- The iron of a four-pole, 50 Hz squirrel-cage rotor that gives 2.5 Nm at 1,400 rpm.
- Stator: bore 67 mm, 70 mm long, 24 slots. The air gap should be 0.25 to 0.35 mm.
- Shaft: 20.05 mm where the core is pressed on, with a 23 mm collar against one end.
- Cage: aluminium, poured through the core while it is hot. It needs at least 720 mm² of bars in all. Its end rings touch the core from 17 to 32.6 mm radius.
- The metal must not run out at the circumference.
- The motor should start smoothly from any position and run quietly.
- 4,000 a year.

Alternating flux would heat solid iron, so the core is a stack of 140 stamped sheets, 0.5 mm thick, of M400-50A, interlocked. It is as long as the stator, 70 mm.

The outside is 66.4 mm, for a gap of 0.3. It is trued on the shaft, since stacking alone won't hold that gap. The 20 mm bore gives a 0.05 mm press fit.

There are 22 bar slots. A number equal to the stator's 24 could lock the rotor at standstill. For the same reason the slots twist by 15 degrees, one stator slot, over the length.

Each slot widens outward from 2 to 5 mm, which keeps the teeth between them about 4 mm wide all the way. With rounded outer corners it holds about 37 mm², or 820 in all. The slots are closed: a bridge of 0.9 mm keeps the aluminium in.

The part in build123d (millimetres):

```python
"""Rotor core."""

from build123d import *

CORE_BORE = 67
CORE_LONG = 70
AIR_GAP = 0.3
SLOTS = 24
BARS = 22
ROTOR_BORE = 20
SKEW = 360 / SLOTS


def outline(points):
    """A face through the points; a third number rounds that corner."""
    with BuildSketch() as flat:
        with BuildLine():
            Polyline([p[:2] for p in points], close=True)
        make_face()
        for x, y, radius in (p for p in points if len(p) == 3):
            fillet(flat.vertices().sort_by_distance((x, y, 0))[0], radius)
    return flat.sketch


def rotor_bars():
    bar = Solid.extrude_linear_with_rotation(outline([(21, -1), (32.3, -2.5, 2), (32.3, 2.5, 2), (21, 1)]).face(), (0, 0, 0), (0, 0, CORE_LONG), SKEW)
    return [Rot(0, 0, 360 * k / BARS) * bar for k in range(BARS)]


with BuildPart() as core:
    with BuildSketch():
        Circle(CORE_BORE / 2 - AIR_GAP)
        Circle(ROTOR_BORE / 2, mode=Mode.SUBTRACT)
    extrude(amount=CORE_LONG)
    add(rotor_bars(), mode=Mode.SUBTRACT)

result = core.part
```
